The face is what visitors remember of this reception humanoid, and its soft outer layer must follow the jaw, brows and mouth corners yet come away from the skull for service. From the line between the eye centres, which lie 32 mm to each side, the mouth is 69 mm down; about each centre turns an eyelid of 16.4 mm outer radius; the skull has ten round sockets, 8.2 mm wide, each with a magnet whose face lies 1 mm under the inner side of this layer, at these angles from the nose, about an upright axis 54 mm behind that line, and at these heights: 0° at +80 and -8 mm, 34° at +58, 36° at -32, and 78° at +36 and -40 on both sides. The jaw opens 20° and carries two headed studs, 4 mm with 5.6 mm heads, 7 mm to each side and 86 mm down, while cords pull with about 17 N at the brows (32.5 mm out, 28 up) and mouth corners (24 out, 66 down); 40 a year, each open to a customer's own features.

Only a very soft rubber lets small servos move a face, so I choose silicone of about Shore 00-30, pressed between a sculpted cavity and a core shaped like the skull. A customer's own features then need a new cavity, while the core stays.

The wall is 2.5 mm over most of the face and thicker under nose and lips, because the inside follows the plain skull.

Ten pockets of 8.05 mm take magnets 2 mm thick. Each magnet lies 1 mm deep in the skin and stands 1 mm proud, into the skull's socket. The pull keeps the skin from lifting, and the step keeps it from sliding.

At the chin a thick pad, 28 × 10 mm, buttons over the two studs, so the lower lip goes with the jaw. Their heads stand out only 0.8 mm, which rubber this soft can slip over, so the pad is also bedded on the primed jaw in silicone adhesive; that bond is cut when the skin comes off. Four solid studs of 4 mm at brows and mouth corners lead the cords out of the wall, but can't hold them alone: 17 N on 12.6 mm² is 1.35 MPa, and rubber this soft tears at about 1.4 MPa. So each cord is tied through a 12 mm disc of nylon mesh, moulded in the middle of the wall at its stud, and leaves through the stud and a small hole in the core. About 1 mm of the same silicone, left to gel on the core first, keeps the disc off the inside. The rubber keys through the mesh, so round the disc's edge the whole 2.5 mm wall offers 94 mm², at 0.18 MPa; a pull along the wall, if only the disc's width of 12 × 2.5 mm took it, would come to 0.57 MPa. To take the skin off, the cords are untied at the servos' horns. The mouth is a slit 34 mm wide that narrows to its corners, and the eye openings follow the lids.

The model, in FreeCAD:

```python
"""Face skin. It faces -y; z is the height above the floor, and y = 0 is the neck's axis. The eye centres lie at y = -70, z = 1556."""

import math
import FreeCAD as App
import Part
from FreeCAD import Vector

X, Y, Z = Vector(1, 0, 0), Vector(0, 1, 0), Vector(0, 0, 1)
LEFT, RIGHT = SIDES = 1, -1
FAR = 400  # reach of a cutting body
BOND = 0.05
SKIN = 2.5
NECK = [(1360, -84, 84, -56, 64, 2.4, 2.2), (1385, -70, 70, -49, 60, 2.4, 2.2), (1408, -55, 55, -47, 57, 2.2, 2.1), (1430, -47, 47, -45, 51, 2, 2),
        (1455, -41, 41, -43, 44, 2, 2), (1475, -40, 40, -42, 42, 2, 2)]
HEAD = [(1448, 8, -81, -72, -58, 2), (1451, 17, -88, -63, -40, 2), (1459, 30, -93, -47, -12, 2), (1472, 43, -95, -31, 26, 2), (1487, 53, -97, -22, 50, 2.1),
        (1505, 61, -97, -16, 65, 2.2), (1525, 66, -96, -14, 74, 2.3), (1556, 69, -93, -14, 77, 2.4), (1580, 69, -94, -14, 75, 2.4), (1600, 67, -93, -15, 68, 2.35),
        (1620, 62, -87, -17, 56, 2.2), (1640, 50, -73, -19, 38, 2.1), (1654, 34, -56, -20, 18, 2), (1662, 15, -36, -20, -3, 2)]
CONTOURS = [(23, 1557, 14, 11, -4.5), (33, 1520, 19, 20, 3.5), (0, 1460, 13, 9, 1.2), (0, 1472, 13, 4, -1.2), (19, 1487, 5, 6, -1)]  # x, z, spread across, spread up, height
FEATURES = [(8.5, 1515, 4.5, 4, 4.5), (4.5, 1491.5, 7.5, 3.6, 4), (3.5, 1481.5, 8.5, 4.4, 3.6), (0, 1500, 10, 7, 0.5)]  # nostril wings and lips
NOSE = [(1505, 0, 7), (1509, 2.5, 7), (1512, 8, 7), (1516, 13.5, 7), (1520, 14.5, 7), (1526, 12.5, 6.5), (1535, 8.5, 6.5), (1546, 4.5, 6.5), (1557, 2, 7), (1574, 0, 8)]  # z, height, spread
MOUTH_Z, MOUTH_W, MASK_EDGE, MASK_TOP = 1487, 17, -16, 1650
EYE = Vector(32, -70, 1556)
LID_R = (15.5, 16.4)
EYE_OPENING = [(-14.5, -2), (-11, 5.8), (0, 8.6), (10, 7), (15, 2)], [(15, 2), (9, -4.4), (0, -6.4), (-8, -5.2), (-14.5, -2)]
SKIN_MAGNETS = [(0, 1636), (0, 1548), (34, 1614), (36, 1524), (78, 1592), (78, 1516)]  # degrees round from the nose, and z
SKIN_MAGNET = (8, 2)
SKIN_POCKET = 1
BROW_PAD, CORNER_PAD, CHIN_PAD, CHIN_PAD_SIZE = (32.5, -80, 1584), (24, -82, 1490), (0, -85, 1470), (28, 10)
CHIN_STUD_X, CHIN_STUD = 7, [(4, -1), (4, 2), (5.6, 2), (5.6, 3), (3, 4.5)]


def ball(d, at):
    sphere = Part.makeSphere(d / 2, at)
    sphere.rotate(at, Z, 80)
    return sphere


def prism(outline, lo, hi):
    """An outline of smooth runs in x and z, extruded along y. Straight lines close the gaps between the runs."""
    runs = [[Vector(x, lo, z) for x, z in run] for run in outline]
    edges = []
    for a, b in zip(runs, runs[1:] + runs[:1]):
        curve = Part.BSplineCurve()
        curve.interpolate(a)
        edges.append(curve.toShape())
        if (a[-1] - b[0]).Length > 1e-6:
            edges.append(Part.makeLine(a[-1], b[0]))
    return Part.Face(Part.Wire(edges)).extrude(Y * (hi - lo))


def eased(rows, step=14):
    """Rows at even steps, on curves that pass through the given ones and never overshoot them."""
    spans = [math.hypot(b[0] - a[0], max(abs(v - u) for u, v in zip(a[1:], b[1:]))) for a, b in zip(rows, rows[1:])]
    rates = [[(v - u) / h for u, v in zip(a, b)] for a, b, h in zip(rows, rows[1:], spans)]
    slopes = [rates[0], *([2 * p * q / (p + q) if p * q > 0 else 0 for p, q in zip(a, b)] for a, b in zip(rates, rates[1:])), rates[-1]]
    count, out = max(round(sum(spans) / step), 6), []
    for i in range(count + 1):
        s, k = i * sum(spans) / count, 0
        while k < len(spans) - 1 and s > spans[k]:
            s, k = s - spans[k], k + 1
        t, h = s / spans[k], spans[k]
        out.append([(1 + 2 * t) * (1 - t) ** 2 * a + t * (1 - t) ** 2 * h * p + t * t * (3 - 2 * t) * b + t * t * (t - 1) * h * q
                    for a, b, p, q in zip(rows[k], rows[k + 1], slopes[k], slopes[k + 1])])
    return out


def sunk(grid, depth, most=2.2):
    """Level sections, each point moved in so that the new surface lies `depth` under the old."""
    out = []
    for k, ring in enumerate(grid):
        below, above, moved = grid[max(k - 1, 0)], grid[min(k + 1, len(grid) - 1)], []
        for i, p in enumerate(ring):
            normal = (ring[(i + 1) % len(ring)] - ring[i - 1]).cross(above[i] - below[i]).normalize()
            level = Vector(normal.x, normal.y, 0)
            reach = depth * min(1 / level.Length, most)
            moved.append(p - level.normalize() * reach)
        out.append(moved)
    return out


def lofted(grid):
    """A smooth solid through rings of points."""
    sections = []
    for ring in grid:
        curve = Part.BSplineCurve()
        curve.interpolate(Points=ring, PeriodicFlag=True, Parameters=[float(i) for i in range(len(ring) + 1)])
        sections.append(Part.Wire([curve.toShape()]))
    return Part.makeLoft(sections, True, False, False, 8)


def between(rows, z):
    k = min(max(sum(row[0] <= z for row in rows), 1), len(rows) - 1)
    t = (z - rows[k - 1][0]) / (rows[k][0] - rows[k - 1][0])
    return [a + (b - a) * t for a, b in zip(rows[k - 1], rows[k])]


def swell(table, x, z):
    return sum(height * math.exp(-((x - s * u) / wide) ** 2 - ((z - w) / tall) ** 2) for u, w, wide, tall, height in table for s in (SIDES if u else (1,)))


def head_ring(row, count):
    z, half, front, mid, back, full = row
    turns = [math.pi / 2 * (0.45 * u + 0.55 * u ** 3) for u in (k / count for k in range(-count, count + 1))]
    rear = round(count * 0.7)
    turns += [math.pi / 2 + math.pi * k / rear for k in range(1, rear)]
    ring = []
    for a in turns[-2:] + turns[:-2]:
        s, c = math.sin(a), math.cos(a)
        r = (abs(s) ** full + c ** full) ** (-1 / full) if c > 0 else 1
        x, y = half * s * r, mid - (mid - front if c > 0 else back - mid) * c * r
        ring.append(Vector(x, y - (swell(CONTOURS, x, z) if c > 0 else 0), z))
    return ring


def head(depth):
    """What lies `depth` under the head without nose and lips."""
    grid = sunk([head_ring(row, 12) for row in eased(HEAD, 8)], depth)
    return lofted([ring for ring in grid if HEAD[0][0] + depth <= ring[0].z + 0.01 and ring[0].z - 0.01 <= HEAD[-1][0] - depth])


def face():
    """The sculpted outside: nose, lips and the swell of the lids."""
    rows, nose, grid = eased(HEAD, 1), eased(NOSE, 0.5), []
    heights = [1448, 1449, 1450.5, 1452.5, 1455, 1458, 1461, 1464, 1467, *range(1470, 1576, 2), 1577, 1581, 1586, *range(1592, 1650, 7), 1653, 1657, 1660, 1662]
    for z in heights:
        ring = []
        for p in head_ring(between(rows, z), 26):
            y = p.y
            if y < -40:
                y -= swell(FEATURES, p.x, z)
                if NOSE[0][0] < z < NOSE[-1][0]:
                    _, height, spread = between(nose, z)
                    y -= height * math.exp(-(p.x / spread) ** 2)
                off = math.hypot(abs(p.x) - EYE.x, z - EYE.z)
                lid = EYE.y - LID_R[1] - 2 + off ** 2 / 34 + (off / 16) ** 6
                y = min(y, lid) - max(4 - abs(y - lid), 0) ** 2 / 16
            ring.append(Vector(p.x, y, z))
        grid.append(ring)
    return lofted(grid)


def eye_centre(side):
    return Vector(side * EYE.x, EYE.y, EYE.z)


def pads():
    return [Vector(s * x, y, z) for x, y, z in (BROW_PAD, CORNER_PAD) for s in SIDES]


def chin_pad():
    """The skin's flat pad, which is buttoned on the jaw."""
    (_, y, z), (wide, tall) = CHIN_PAD, CHIN_PAD_SIZE
    pad = Part.makeBox(wide, 30, tall, Vector(-wide / 2, y - 30, z - tall / 2))
    return pad.makeFillet(3, [e for e in pad.Edges if e.BoundBox.YLength > 29])


def chin_studs():
    studs = []
    for s in SIDES:
        at = Vector(*CHIN_PAD) + X * (s * CHIN_STUD_X)
        profile = [(0, CHIN_STUD[0][1]), *CHIN_STUD, (0, CHIN_STUD[-1][1])]
        points = [at + X * (d / 2) - Y * h for d, h in profile]
        studs.append(Part.Face(Part.makePolygon(points + points[:1])).revolve(at, -Y, 360))
    return studs


def magnet_seats(room):
    """For each pair of magnets, the point at which they meet and the direction out of the head."""
    seats = []
    wall = max(room.Faces, key=lambda f: f.Area)
    for turn, z in SKIN_MAGNETS:
        for s in SIDES if turn else (LEFT,):
            way = Vector(s * math.sin(math.radians(turn)), -math.cos(math.radians(turn)), 0)
            start = Vector(0, MASK_EDGE, z)
            inside = Part.makeLine(start, start + way * FAR).common(room)
            at = max((v.Point for v in inside.Vertexes), key=lambda p: p.dot(way))
            normal = wall.normalAt(*wall.Surface.parameter(at))
            seats.append((at + normal * (SKIN_POCKET - SKIN_MAGNET[1]), normal))
    return seats


def at_magnets(room, d, lo, hi):
    return [Part.makeCylinder(d / 2, hi - lo, at + normal * lo, normal) for at, normal in magnet_seats(room)]


def mask_trim():
    block = Part.makeBox(2 * FAR, MASK_EDGE + FAR, MASK_TOP - 1400, Vector(-FAR, -FAR, 1400))
    return block.cut(Part.makeCylinder((2 * NECK[-2][2] + 5) / 2, 90, Vector(0, 0, 1400)))


room = head(SKIN)
skin = face().common(mask_trim())
for s in SIDES:
    centre = eye_centre(s)
    skin = skin.cut(ball(2 * LID_R[1] + 0.6, centre))
    skin = skin.cut(prism([[(centre.x + s * u, centre.z + v) for u, v in run] for run in EYE_OPENING], -FAR, centre.y))
skin = skin.cut(prism([[(-MOUTH_W, MOUTH_Z - 0.6), (0, MOUTH_Z + 1.2), (MOUTH_W, MOUTH_Z - 0.6)],
                       [(MOUTH_W, MOUTH_Z - 1), (0, MOUTH_Z - 1.4), (-MOUTH_W, MOUTH_Z - 1)]], -FAR, -80))
skin = skin.cut(chin_studs() + at_magnets(room, SKIN_MAGNET[0] + BOND, -1, SKIN_MAGNET[1]))
studs = [Part.makeCylinder(2, 30, at - Y * 0.5, -Y) for at in pads()]  # studs for the cords, each tied through a 12 mm disc of nylon mesh moulded in the wall
skin = skin.cut(room.cut([chin_pad()] + studs))

result = skin.removeSplitter()
Part.show(result)
```
